- Holds the nut of a fine hand screw beside a level slide.
- Datum: the slide's fixed plate: middle of its side face (y = 0 along the travel), its underside (z = 0), outward distance x.
- Fixing: M2.5 threads in that side at y −16, −8, 0, 8 and 16, z 3.5, 5 mm deep.
- Nut: M8 × 0.75, axis along y at x 8.5, z 16; its 12 mm head bears on a face at y −24.5.
- Moving table: side at x = 0 from z 6.5 up, travels ±10 mm. It carries a push block with its front at y −5 and its foot from z 7 up.
- Load: 23 N along the screw. A hand may lean on the knob with 100 N sideways, 30 mm in front of the nut's seat.
- 400 a year.

A hand on the knob loads this bracket far more than the screw does, so the fixing sets its shape. It is milled in one piece from steel C45.

The head is 7 mm thick, for the M8 × 0.75 thread. It stands 0.5 mm off the moving table and stays 2.5 mm clear of the push block with the table fully back.

The foot is 6 mm high and ends below the table. It is 6.5 mm thick near the head and thins to a 4 mm tail that reaches y 19.5. Three screws at y −16, −8 and 16 hold it.

With 100 N outward on the knob, the bracket tips about the foot's lower edge, which lies 15.8 mm below the knob's axis but only 3.3 mm below the three screws. Together they take 100 × 15.8 / 3.3, about 480 N: 160 N each if they share it evenly, and more on the first, as the foot twists. Even all 480 N on the first would be a quarter of the proof load of an M2.5 screw of class 8.8. With a foot ending at y 3.5 and two screws, an even share would be about 240 N, which they would bear too.

The tail earns its place when the hand leans up or down, for then only friction keeps the bracket from turning on the side face. The 100 N acts 46.5 mm in front of the middle screw. That screw takes the 100 N itself, and the outer two, 32 mm apart, must each hold 100 × 46.5 / 32, about 145 N, against the turning. Tightened to 1.5 kN, a screw holds about 225 N at a friction of 0.15. With the short foot and its two screws 8 mm apart, the first would have to hold 100 × 46.5 / 8, about 580 N, and the bracket would slip.

A bore in the back of the head makes room for the first screw's head.

CAD program (CadQuery, mm):

```python
"""Y bracket. Origin: on the screw's axis, in the face under the bushing's head."""

import math
import cadquery as cq

M2_5_BORE = 5
EDGE = 0.3
STAGE = 60
HALF = STAGE / 2
SIDE_PITCH = 8
BASE_SIDE_DROP = 2.5
SLIDE_HEIGHT, SLIDE_FLANGE = 21, 6
SOLE_H = 7
SPACER_T = 3
HOUSING_H = 10
HOUSING_Z = SOLE_H + SPACER_T
X_LEVEL = HOUSING_Z + HOUSING_H
Y_LEVEL = X_LEVEL + SLIDE_HEIGHT
BUSHING_D = 8
BRACKET_HOLE = 2.7
Y_SCREW_X = 38.5
Y_SCREW_Z = 57
Y_BRACKET_Y, Y_BRACKET_T, Y_BRACKET_R, Y_SHOULDER_R = -24.5, 7, 2.5, 5
Y_BRACKET_GAP, Y_BRACKET_W, Y_BRACKET_TOP = 0.5, 14.5, 63.5
Y_FOOT_T, Y_FOOT_Z, Y_FOOT_H, Y_FOOT_END, Y_FOOT_SCREW_YS = 6.5, 41.2, 6, 3.5, (-2 * SIDE_PITCH, -SIDE_PITCH)
Y_TAIL_T, Y_TAIL_END, Y_TAIL_SCREW_Y = 4, 19.5, 2 * SIDE_PITCH  # the three screws span the row of holes, and hold 160 N on the knob
Y_RUN_OUT_H = 1.3
ROOT_R, LUG_ROOT_R = 1, 2  # inside corners

seat, bottom = HALF - Y_SCREW_X, Y_FOOT_Z - Y_SCREW_Z
left = seat + Y_BRACKET_GAP
right = left + Y_BRACKET_W
top = Y_BRACKET_TOP - Y_SCREW_Z
root_top = bottom + Y_FOOT_H + Y_RUN_OUT_H
root_bottom = root_top - math.sqrt(LUG_ROOT_R**2 - (LUG_ROOT_R - Y_BRACKET_GAP) ** 2)

head = (
    cq.Workplane("XZ")
    .moveTo(seat, bottom)
    .lineTo(right, bottom)
    .lineTo(right, top)
    .lineTo(left, top)
    .lineTo(left, root_top)
    .tangentArcPoint((seat, root_bottom), relative=False)  # above the foot, the head stands clear of the moving table
    .close()
    .extrude(-Y_BRACKET_T)
    .edges("|Y").edges(">Z").edges("<X").fillet(Y_BRACKET_R)
    .edges("|Y").edges(">X").edges("<Z").fillet(Y_BRACKET_R)
    .edges("|Y").edges(">X").edges(">Z").fillet(Y_SHOULDER_R)
    .faces("<Y").edges().chamfer(EDGE)
)

foot_l = Y_FOOT_END - Y_BRACKET_Y - Y_BRACKET_T
tail_l = Y_TAIL_END - Y_BRACKET_Y - Y_BRACKET_T
foot = (
    cq.Workplane("XY", origin=(seat, Y_BRACKET_T, bottom))
    .polyline([(0, 0), (Y_FOOT_T, 0), (Y_FOOT_T, foot_l), (Y_TAIL_T, foot_l), (Y_TAIL_T, tail_l), (0, tail_l)])
    .close()
    .extrude(Y_FOOT_H)
    .edges("|Z")
    .edges(cq.selectors.NearestToPointSelector((seat + Y_TAIL_T, Y_BRACKET_T + foot_l, bottom + Y_FOOT_H / 2)))
    .fillet(ROOT_R)
)

bushing_hole = cq.Workplane("XZ").circle(BUSHING_D / 2).extrude(-Y_BRACKET_T)

screw_z = Y_LEVEL + SLIDE_FLANGE - BASE_SIDE_DROP - Y_SCREW_Z
screws = [(y - Y_BRACKET_Y, screw_z) for y in (*Y_FOOT_SCREW_YS, Y_TAIL_SCREW_Y)]
screw_holes = (
    cq.Workplane("YZ", origin=(seat, 0, 0))
    .pushPoints(screws)
    .circle(BRACKET_HOLE / 2)
    .extrude(Y_FOOT_T)
)
# room for the first screw's head
head_room = (
    cq.Workplane("YZ", origin=(seat + Y_FOOT_T, 0, 0))
    .pushPoints(screws[:1])
    .circle(M2_5_BORE / 2)
    .extrude(Y_BRACKET_W)
)

result = head.union(foot).cut(bushing_hole).cut(screw_holes).cut(head_room)
```
